Hot coolant enters this tank and spreads over a radiator's tubes. Positions are (right, up) from the centre of the core's top face. The foot fits a header groove 6 mm wide round a field of 738.5 x 47.5 mm (R6), between heights 5.1 and 9, and presses a rubber gasket 3.6 high down to 2.6. Punches that reach in from the front, rear and ends, 4.5 thick under the hose neck, fold 11 mm tabs over the foot, every 15.75 mm along the sides and two at each end. M8 bolts run front to rear at (±372, 23), (-324, 42) and (324, 47). Their rubber bushes need end faces 68.7 apart and bores of 16.3 narrowing to 15.8 at 13 deep. A 56 mm hose joins the rear at (181, 45.5), a 16 mm vent hose the left at (-387, 59). Apart from hoses, the room is 768 x 74 x 81 high. Loads are 2 bar at 110 °C, 380 N of hose pull and 1.2 kN of shock. Yearly: 20,000.

Necks, bosses and foot in one piece call for injection moulding, here in PA6-GF30; its life in hot glycol needs an ageing test. Walls are 3.5 thick. Forty-six ribs at 15.75 stiffen them and stand between the tabs.

All bolt bosses lie outside the wet room, so a bore cannot leak. The outer two are forked, which lets the punch come down on the end tabs. Cheeks tie them to the inner bosses.

The hose neck is 56 outside with a 58.5 bead against slipping. Three gussets prop it on the foot, so the 380 N does not bend its root.

The vent leaves at the roof's highest line, where air under the roof gathers. The hose neck's bore stands up to 15 higher and holds air on filling, which only the flow can carry to the vent; a filling test must show that it does. The vent's hose seat rises 8 degrees, but its bore has a nearly level floor and narrows from about 12.6 to 5.2, so its core pin draws straight out.

The front has a grid of ribs, a smooth panel and a lug on top.

The part in build123d (millimetres):

```python
"""Top tank."""

import math
from build123d import *

RIM_H = 11.5
HEADER_T = 2.5
DECK_L = 738.5
DECK_W = 47.5
DECK_R = 6
GROOVE, FOOT_PLAY = 6, 0.35  # the crimp takes up this play
TAB_R = 1.25
GASKET_SET = 2.6
WALL, WEB, LEAN, DRAFT, RIB_DRAFT = 3.5, 3, 2.5, 1.5, 0.6
SHOULDER_R, END_R = 15, 9
STEP, KNEE_H = 2, 10  # the wall steps in over the deck and leaves a ledge for the tabs; the ends lean from this height
POCKET_BACK = 1.7  # cored cells end this far in front of the middle
RIBS, RIB_PITCH, RIB_T, RIB_H = 46, 15.75, 2.8, 3
BOSS_D, BOSS_L, BOSS_BORE, BORE_DRAFT, STAY_W = 22, 68.7, 15, 1.1, 36
GROWTH, SHRINK, STACK = 2, 1, 1  # only for oblong bores, which this tank does not have
NECK_D, NECK_BEAD, NECK_BORE, BEAD_L = 56, 58.5, 49.2, 7  # for a 56 mm coolant hose
NECK_H, NECK_ROOT, NECK_STOP, NECK_END = 45.5, 58.7, 30.5, 78  # a crimping finger 4.5 thick slides in under it from the rear
NECK_GUSSETS, NECK_BLEND = 3, 5  # these ribs deepen from the foot's edge to the hose's stop
TOP_ROOF = [(-316, 30), (-304, 58.5), (292, 58.5), (316, 30)]  # x and height: level with the vent, it ducks under the bolts
TOP_END_H, TOP_END_LEAN = 28, 40
WINDOW_W, WINDOW_H = 31, 44  # the outer bosses are forked, so that the crimping punch comes down on the end tabs
GRID_FRONT, GRID_END, GRID_H, SHELVES = 33.5, 309, 67.5, (29, 47)
PANEL_RIBS, PANEL_FOOT, PANEL_LOW, PANEL_SEAM = (3, 11), 25, 58.5, 0.4  # the smooth panel spans these ribs
PAD_RIB, INLET_RIB = 14, 34  # the top cell after the first is closed
LUG_X, LUG_TOP, LUG_FOOT, LUG_H = -193, 19, 41, 81
VENT_X, VENT_H, VENT_RISE = -387.5, 59, 8  # the middle of its mouth, and its slant
VENT_D, VENT_BEAD, VENT_COLLAR, VENT_SEAT, VENT_ROOT = 16, 18.5, 20, 22, 10  # for a 16 mm hose to the expansion tank
STEM_X, STEM_END, STEM_H = -340, -293, 55.5  # its stem passes over the inner bolt to the tank's highest line
VENT_BORE = [(-390, 58.5, 13), (STEM_X, STEM_H, 6), (STEM_END, STEM_H, 5.2)]  # x, height, diameter: the floor is level, so that the core pin draws
FRAME_D = 78
EDGE_R = 3
BOLT_X, INNER_X = 372, 324
TOP_BOLT_H = 23
LEFT_BOLT_H = 42
RIGHT_BOLT_H = 47
FOOT_Z, FOOT_TOP = HEADER_T + GASKET_SET, RIM_H - HEADER_T
FOLD_Z = FOOT_TOP - TAB_R
TANK_X, TANK_Y = DECK_L / 2 + FOOT_PLAY - STEP + WALL, DECK_W / 2 + FOOT_PLAY - STEP + WALL
RIB_X = [(k - (RIBS - 1) / 2) * RIB_PITCH for k in range(RIBS)]
CELL_X = [x + RIB_PITCH / 2 for x in RIB_X[:-1]]
TOP = (TOP_ROOF, TOP_END_H, TOP_END_LEAN)
INLET = (RIB_X[INLET_RIB], NECK_H)
VENT = Plane((VENT_X, 0, VENT_H), x_dir=(0, 1, 0), z_dir=Vector(1, 0, 0).rotate(Axis.Y, VENT_RISE))
TOP_BOSSES = [(-BOLT_X, TOP_BOLT_H), (-INNER_X, LEFT_BOLT_H), (INNER_X, RIGHT_BOLT_H), (BOLT_X, TOP_BOLT_H)]
UP = (Align.CENTER, Align.CENTER, Align.MIN)


def tan(degrees):
    return math.tan(math.radians(degrees))


def trough(shape, grow):
    """A tank's outside (grow = 0), its room (-WALL) or the crests of its hoop ribs (RIB_H), lofted through arches."""
    roof, end_h, end_lean = shape
    rows = [(-TANK_X, end_h), *roof, (TANK_X, end_h)]
    slopes = [math.atan2(b[1] - a[1], b[0] - a[0]) for a, b in zip(rows, rows[1:])]
    half, end = TANK_Y + grow, TANK_X + grow
    with BuildPart() as body:
        for (x, h), a, b in zip(rows, slopes[:1] + slopes, slopes + slopes[-1:]):
            mitre = grow / math.cos((a - b) / 2)
            x = math.copysign(end + 1, x) if abs(x) == TANK_X else x - mitre * math.sin((a + b) / 2)
            h += mitre * math.cos((a + b) / 2)
            side, eave = half - (h - FOOT_Z) * tan(LEAN), h - half * tan(DRAFT)
            with BuildSketch(Plane.YZ.offset(x)) as arch:
                Polygon((-half, FOOT_Z), (half, FOOT_Z), (side, eave), (0, h), (-side, eave), align=None)
                fillet(arch.vertices().group_by(Axis.Y)[1], SHOULDER_R + grow)
        loft(ruled=True)
        knee = KNEE_H + grow * tan(end_lean / 2)
        for z in (FOOT_Z, knee, LUG_H):  # the ends lean in, and are rounded and crowned
            tip, y = end - (z - FOOT_Z) * tan(RIB_DRAFT) - max(z - knee, 0) * tan(end_lean), half + 1
            x = tip - y * tan(RIB_DRAFT)
            with BuildSketch(Plane.XY.offset(z)) as plan:
                Polygon((-x, -y), (x, -y), (tip, 0), (x, y), (-x, y), (-tip, 0), align=None)
                fillet([v for v in plan.vertices() if abs(v.Y) > 1], END_R + grow)
        loft(ruled=True, mode=Mode.INTERSECT)
    return body.part


def wet_room(shape):
    """A tank's inside, which widens in the foot to pass over the header's deck."""
    with BuildPart() as room:
        with BuildSketch(Plane.XY.offset(FOOT_Z)):
            RectangleRounded(DECK_L + 2 * FOOT_PLAY, DECK_W + 2 * FOOT_PLAY, DECK_R + FOOT_PLAY)
        extrude(amount=KNEE_H - FOOT_Z, taper=math.degrees(math.atan2(STEP, FOOT_TOP - FOOT_Z)))
        add(trough(shape, -WALL))
    return room.part


def rib_plates(bottom=FOOT_TOP):
    """Upright plates across a tank, which thin toward its front and rear."""
    edge = RIB_T / 2 - DECK_W * tan(RIB_DRAFT)
    with BuildPart() as plates:
        with BuildSketch(Plane.XY.offset(bottom)):
            with GridLocations(RIB_PITCH, 0, RIBS, 1):
                Polygon((-edge, -DECK_W), (edge, -DECK_W), (RIB_T / 2, 0), (edge, DECK_W), (-edge, DECK_W), (-RIB_T / 2, 0), align=None)
        extrude(amount=LUG_H)
    return plates.part


def pockets(places, front, back, floor):
    """Cells that open away from the core, behind a smooth face at y = -front."""
    with BuildPart() as cells:
        with BuildSketch(Plane.XY.offset(LUG_H)):
            with Locations([(x, -back) for x in places]):
                Rectangle(RIB_PITCH - RIB_T, front - WEB - back + 0.5, align=(Align.CENTER, Align.MAX))
        extrude(amount=floor - LUG_H, taper=RIB_DRAFT)
    return cells.part


def bosses(places, d, taper, oblong=False):
    """Bolt bosses or their bores, drafted from the middle; oblong ones let the core grow and shrink."""
    with BuildPart() as pins:
        with BuildSketch(Plane.XZ):
            with Locations([(x, h - oblong * (GROWTH - SHRINK) / 2) for x, h in places]):
                SlotOverall(d + GROWTH + SHRINK + 2 * STACK, d, rotation=90) if oblong else Circle(d / 2)
        extrude(amount=BOSS_L / 2, both=True, taper=taper)
    return pins.part


def stays(places):
    """Plates across a tank that tie each boss to its roof or end."""
    with BuildPart() as plates:
        with BuildSketch(Plane.XZ):
            for x, h in places:
                foot = (max(RIB_X[0], min(x, RIB_X[-1])), TOP_BOLT_H)
                with Locations(Location(foot, math.degrees(math.atan2(h - foot[1], x - foot[0])))):
                    Rectangle(math.dist((x, h), foot), WALL, align=(Align.MIN, Align.CENTER))
        extrude(amount=STAY_W / 2, both=True, taper=RIB_DRAFT)
    return plates.part


def window(way):
    """The gap between the two cheeks at one end of the top tank; it widens outward."""
    with BuildPart() as gap:
        with BuildSketch(Plane((way * (INNER_X + 1), 0, FOLD_Z), x_dir=(0, way, 0), z_dir=(way, 0, 0))):
            Rectangle(WINDOW_W, WINDOW_H - FOLD_Z, align=(Align.CENTER, Align.MIN))
        extrude(amount=2 * FRAME_D, taper=-RIB_DRAFT)
    return gap.part


def neck(at):
    """A hose neck to the rear, with its stop shoulder and bead."""
    r, bead, root = NECK_D / 2, NECK_BEAD / 2, NECK_ROOT / 2
    with BuildPart() as pipe:
        with BuildSketch():
            Polygon((0, -WEB / 2), (root + NECK_STOP * tan(RIB_DRAFT), -WEB / 2), (root, NECK_STOP), (r, NECK_STOP + WEB), (r, NECK_END - BEAD_L),
                    (bead, NECK_END - BEAD_L + 1), (bead, NECK_END - BEAD_L / 2), (r - 0.5, NECK_END), (0, NECK_END), align=None)
        revolve(axis=Axis.Y)
    return Pos(at[0], 0, at[1]) * pipe.part


def neck_gussets(at):
    """Prop a neck on the foot, between the header's tabs, so that its root doesn't bend under the hose's pull."""
    r, stop, edge, back = NECK_D / 2, NECK_STOP + WEB, DECK_W / 2 + GROOVE - FOOT_PLAY, TANK_Y - STEP
    with BuildPart() as gussets:
        with BuildSketch(Plane((at[0], 0, at[1]))) as section:
            Polygon((r - 1, back), (NECK_H, back), (NECK_H, edge), (NECK_H - FOOT_TOP, edge), (r, stop), (r - 1, stop), align=None)
            fillet(section.vertices().sort_by_distance((NECK_H - FOOT_TOP, edge, 0))[0], NECK_BLEND)
        revolve(axis=Axis((at[0], 0, at[1]), (0, 1, 0)))
        with Locations((at[0], 0)):
            Box(NECK_GUSSETS * RIB_PITCH, 2 * NECK_END, NECK_H, align=UP, mode=Mode.INTERSECT)
        add(rib_plates(FOLD_Z), mode=Mode.INTERSECT)
    return gussets.part


def rear_face(at, y):
    """A plane on the rear of a tank that looks into it."""
    return Plane((at[0], y, at[1]), x_dir=(1, 0, 0), z_dir=(0, -1, 0))


def neck_bore(at):
    with BuildPart() as hole:
        with BuildSketch(rear_face(at, NECK_END)):
            Circle(NECK_BORE / 2)
        extrude(amount=NECK_END - WEB / 2, taper=RIB_DRAFT)
    return hole.part


def across(x, h):
    """A plane about a point at height h, which looks toward +x."""
    return Plane.YZ.offset(x).shift_origin((x, 0, h))


def vent_nipple():
    """A slanted hose seat between a bead and a collar, on a stem that narrows toward the tank."""
    r, bead, collar = VENT_D / 2, VENT_BEAD / 2, VENT_COLLAR / 2
    with BuildPart() as pipe:
        with BuildSketch(Plane(VENT.origin, x_dir=VENT.z_dir, z_dir=VENT.x_dir)):
            Polygon((0, 0), (VENT_SEAT + 2, 0), (VENT_SEAT + 2, collar), (VENT_SEAT, collar), (VENT_SEAT, r),
                    (BEAD_L, r), (BEAD_L / 2, bead), (1, bead), (0, bead - 0.5), align=None)
        revolve(axis=Axis(VENT.origin, VENT.z_dir))
        for plane, d in ((VENT.offset(VENT_SEAT + 1), VENT_D), (across(STEM_X, STEM_H), VENT_ROOT), (across(STEM_END + WEB, STEM_H), VENT_ROOT - 0.5)):
            with BuildSketch(plane):
                Circle(d / 2)
        loft(ruled=True)
    return pipe.part


def vent_bore():
    with BuildPart() as hole:
        for x, h, d in VENT_BORE:
            with BuildSketch(across(x, h)):
                Circle(d / 2)
        loft(ruled=True)
    return hole.part


def tank_foot():
    """The flange that sits on the gasket."""
    out = GROOVE - FOOT_PLAY
    with BuildPart() as foot:
        with BuildSketch(Plane.XY.offset(FOOT_Z)):
            RectangleRounded(DECK_L + 2 * out, DECK_W + 2 * out, DECK_R + out)
        extrude(amount=FOOT_TOP - FOOT_Z)
        fillet(foot.edges().group_by(Axis.Z)[-1], TAB_R)
        chamfer(foot.edges().group_by(Axis.Z)[0], 1.3, 0.3)
    return foot.part


def top_tank_outside():
    """The top tank before its room and ports are hollowed out."""
    first, last = PANEL_RIBS
    left, right, front = RIB_X[first] - RIB_T / 2 - 0.4, RIB_X[last] + RIB_T / 2 + 0.4, GRID_FRONT - PANEL_SEAM
    with BuildPart() as tank:
        # ribs: square in front, hoops behind
        with BuildSketch(Plane.XZ):
            Polygon((left, FOLD_Z), (GRID_END, FOLD_Z), (GRID_END, GRID_H - 1), (right, GRID_H - 1), (left, PANEL_LOW - 1), align=None)
        extrude(amount=GRID_FRONT)
        add(trough(TOP, RIB_H))
        add(rib_plates(), mode=Mode.INTERSECT)
        # shelves of the grid
        with BuildSketch(Plane.XZ):
            with Locations([(RIB_X[last], h) for h in (*SHELVES, GRID_H - RIB_T / 2)]):
                Rectangle(GRID_END - RIB_X[last], RIB_T, align=(Align.MIN, Align.CENTER))
        extrude(amount=GRID_FRONT, taper=RIB_DRAFT)
        # smooth panel and closed cell, cored out from above
        with BuildSketch(Plane.XZ):
            Polygon((left, PANEL_FOOT), (right, PANEL_FOOT), (right, GRID_H + 0.5), (left, PANEL_LOW), align=None)
            with Locations((CELL_X[PAD_RIB], SHELVES[1])):
                Rectangle(RIB_PITCH, GRID_H - SHELVES[1] - 1, align=(Align.CENTER, Align.MIN))
        extrude(amount=front, taper=RIB_DRAFT)
        add(top_pockets(), mode=Mode.SUBTRACT)
        # spine, which rises to the lug and props the vent
        with BuildSketch(Plane.XZ) as spine:
            Polygon((-INNER_X, TOP_BOLT_H), (INNER_X, TOP_BOLT_H), TOP_BOSSES[2], (GRID_END, GRID_H - 1), (LUG_X + LUG_FOOT, GRID_H - 1), (LUG_X + LUG_TOP, LUG_H),
                    (LUG_X, LUG_H), (LUG_X - EDGE_R, GRID_H - 2), (left, PANEL_LOW - 1), (VENT_X + VENT_SEAT + 2, STEM_H - VENT_ROOT / 2), TOP_BOSSES[1], align=None)
            fillet(spine.vertices().group_by(Axis.Y)[-1], EDGE_R)
        extrude(amount=WEB / 2, both=True)
        # each outer boss is two ears, on cheeks that run to the inner boss
        outer, inner = TOP_BOSSES[::3], TOP_BOSSES[1:3]
        with BuildSketch(Plane.XZ):
            for (x, h), (root, _) in zip(outer, inner):
                Polygon((root, h - WALL), (x, h - WALL), (x, h + BOSS_D / 2 - 1), (root, LEFT_BOLT_H), align=None)
        extrude(amount=WINDOW_W / 2 + WALL + 0.5, both=True, taper=RIB_DRAFT)
        add(bosses(outer, BOSS_D, RIB_DRAFT))
        add([window(-1), window(1)], mode=Mode.SUBTRACT)
        add([tank_foot(), trough(TOP, 0), neck(INLET), neck_gussets(INLET), vent_nipple()])
        # inner bosses and all four bores, outside the wet room
        add([stays(inner), bosses(inner, BOSS_D, RIB_DRAFT)])
        add(bosses(TOP_BOSSES, BOSS_BORE, -BORE_DRAFT), mode=Mode.SUBTRACT)
    return tank.part


def top_pockets():
    """The cells behind the smooth panel, the first one clear of the vent, and behind the closed cell."""
    first, last = PANEL_RIBS
    front, floor = GRID_FRONT - PANEL_SEAM, PANEL_FOOT + WEB
    return [pockets([CELL_X[first] - 2 * RIB_T, CELL_X[first]], front, VENT_ROOT / 2 + 1, floor), pockets(CELL_X[first + 1:last], front, POCKET_BACK, floor),
            pockets([CELL_X[PAD_RIB]], front, POCKET_BACK, SHELVES[1] + RIB_T / 2)]


with BuildPart() as tank:
    add(top_tank_outside())
    add([wet_room(TOP), neck_bore(INLET), vent_bore()], mode=Mode.SUBTRACT)

result = tank.part
```
